Please design the cover that closes the front and part of the underside of a robot's bridge, over its rail and belt. Datum: machine centre x = 0, y rearward, bench z = 0.

- It sits between two uprights with inner faces at x ±152.06 and front edges at y 322.
- It is held from below on a bar whose underside is at z 185, with M3 threads at x ±105, y 347.3.
- A rear cover carries on along the underside from y 353.6.
- A carriage plate slides past behind it over ±100 mm, with its front face at y 324.74. It widens above z 246.5, and the cover must stay below that.
- Glass vials pass underneath with their rims at z 180.

The cover carries no load beyond wiping hands, but it must never touch the carriage plate. It is the face that the user sees. Quantity: 40 a year.

With no load to carry, this is one sheet of 3 mm aluminium, laser cut, folded once and powder coated. The fold stiffens the lower edge of the front face and makes the flange that the screws hold; the upper edge stays free.

The front stands at y 320.5, 1.5 mm proud of the uprights. Its inner face is then at 323.5, which leaves 1.2 mm to the moving plate. Folding scatters by a good part of that, so the two screw holes are slots with 2 mm of travel front to back, and the gap is set at assembly.

A wiping hand sets the thickness. A sheet of 1.52 mm is too weak to keep that gap: a push of 20 N at the middle of the upper edge twists it between the screws by 10 N × 58 mm × 105 mm / (26,000 N/mm² × 104 mm⁴) = 0.0225 rad. That is 1.3 mm at the edge, even before the face itself bends, and it touches the carriage plate. With 3 mm the 104 mm⁴ become 790 mm⁴, and the twist falls to 0.17 mm. Two kinds of bending add to it:

- The face, taken as a strip twice as wide as it is high, gives 20 N × (58 mm)³ / (3 × 70,000 N/mm² × 261 mm⁴) = 0.07 mm.
- The flange, taken as 30 mm wide at each screw, gives 10 N × 58 mm × 24 mm / (70,000 N/mm² × 67 mm⁴) × 58 mm = 0.17 mm.

Together that is 0.4 mm of the 1.2 mm, so the cover stays clear of the plate.

The sheet is folded to an inside radius of 4.5 mm. Its screws are M3 x 8 with button heads, and reach 5 mm into the bar. The heads hang 1.65 mm under the flange, only 0.35 mm above the level of the vials' rims, but they stand beside the vials: the outermost vials end at x ±101, and the heads begin at x ±102.

The face ends at z 242.7, almost 4 mm under the carriage's wide part. The underside lies at z 182, so the vials pass 2 mm below it. Its flange reaches back to y 353.3 and leaves a 0.3 mm seam to the rear cover. The length of 303.5 mm leaves the same at each upright.

The model, in CadQuery:

```python
"""Beam front."""

import cadquery as cq

HALF = 160  # half the width
SHEET = 1.52  # the other covers
SEAM = 0.3  # gap between neighbouring covers
UPRIGHT_T = 7.94
SPAN = HALF - UPRIGHT_T  # half the beam's length
BEAM_FRONT = 322  # front edge of the uprights
FRONT_T, FRONT_R = 3, 4.5  # this cover's sheet and inside bend radius: stiff enough to stay off the carriage under a wiping hand
WEB_Y, WEB_T, WEB_Z, WEB_H = 342.5, 9.525, 185, 57.15  # flat bar inside the beam
WEB_MID = WEB_Y + WEB_T / 2
BEAM_TOP = WEB_Z + WEB_H + SHEET
BEAM_LOW_SCREWS = (-105, 105)
CLEAR = {2: 2.4, 2.5: 2.9, 3: 3.4, 4: 4.5, 5: 5.5}  # ISO 273 medium

FRONT_Y, FRONT_UNDER = BEAM_FRONT + SHEET - FRONT_T, WEB_Z - FRONT_T  # what it is thicker than the other covers lies outside
OUTER_R = FRONT_R + FRONT_T

cover = (
    cq.Workplane("YZ")
    .moveTo(FRONT_Y, BEAM_TOP - 1)
    .lineTo(FRONT_Y, FRONT_UNDER + OUTER_R)
    .tangentArcPoint((OUTER_R, -OUTER_R))
    .lineTo(WEB_MID + 6, FRONT_UNDER)
    .line(0, FRONT_T)
    .lineTo(FRONT_Y + OUTER_R, FRONT_UNDER + FRONT_T)
    .tangentArcPoint((-FRONT_R, FRONT_R))
    .lineTo(FRONT_Y + FRONT_T, BEAM_TOP - 1)
    .close()
    .extrude(SPAN - SEAM, both=True)
)

slots = (  # the slots set its gap to the carriage
    cq.Workplane("XY", origin=(0, 0, FRONT_UNDER))
    .pushPoints([(x, WEB_MID) for x in BEAM_LOW_SCREWS])
    .slot2D(2 + CLEAR[3], CLEAR[3], 90)
    .extrude(FRONT_T)
)

result = cover.cut(slots)
```
